Please design the front cross member of a field robot's frame. It joins two steel side rails whose inner faces are 900 mm apart, and keeps them parallel and upright.

Datum: midway between the rails, at the height of their top edges, on the front wall of the electrics box behind; y points back.
- Electrics box, about 20 kg, half of it carried here: M5 screws at x = ±120 and ±360, z = -32, through 3 mm shims.
- A 2 mm cover sheet lies on top, flush with the rails: M5 screws at x = ±390, y = -43.
- The antenna carrier's foot stands on that sheet: M5 screws at x = ±37, y = -43.

Allow 1,300 N m of vertical bending at each end, from the wheels at their widest. Leads pass below z = -110; the console starts at y = -160. It works outdoors in mud and rain. We need 30 a year.

The member must resist bending, reach both rails and offer flat faces for screws on its top and back.

I take cold-formed 80 x 60 x 5 hollow section in S235, sawn square to 900 mm and welded to the rails. At 30 a year a stock section needs no tooling, and a closed section also resists the rails' twist.

It lies with its 80 mm side flat. The top face is then wide enough for the antenna carrier's foot, and the 60 mm height stays well above the leads. At a top screw hole the section modulus is about 21,300 mm3, so 1,300 N m gives 61 MPa against a yield of 235.

The 5 mm wall takes M5 threads directly, one diameter deep, so no nuts are needed inside a closed tube. Four holes in the back hold the electrics box at mid-height, where bending stress is least. Four in the top hold the cover sheet and the antenna carrier.

The model, in OpenSCAD:

```openscad
// Front beam, about its own middle, which lies at x = 0, y = -43, z = -32 from the brief's datum.

$fn = 96;

RAIL_X = 450;
BEAM = [80, 60, 5];
SPINE_SCREW_X = 37;
DECK_SCREWS_X = [-360, -120, 120, 360];
APRON_SCREW_X = 390;
SIDES = [-1, 1];

module rounded_rectangle(w, h, r) {
    offset(r = r)
        square([w - 2 * r, h - 2 * r], center = true);
}

// Cold-formed hollow section, with corners of twice the wall.
module box_section(size) {
    w = size[0];
    h = size[1];
    wall = size[2];
    difference() {
        rounded_rectangle(w, h, 2 * wall);
        rounded_rectangle(w - 2 * wall, h - 2 * wall, wall);
    }
}

// A cross beam along X, tapped on one side for the electrics box.
module beam(deck_side) {
    difference() {
        rotate([90, 0, 90])
            linear_extrude(height = 2 * RAIL_X, center = true)
                box_section(BEAM);
        for (x = DECK_SCREWS_X)
            translate([x, deck_side * BEAM[0] / 2, 0])
                rotate([-90, 0, 0])
                    cylinder(d = 5, h = 20, center = true);
    }
}

difference() {
    beam(1);
    for (s = SIDES, x = [SPINE_SCREW_X, APRON_SCREW_X])
        translate([s * x, 0, BEAM[1] / 2])
            cylinder(d = 5, h = 20, center = true);
}
```
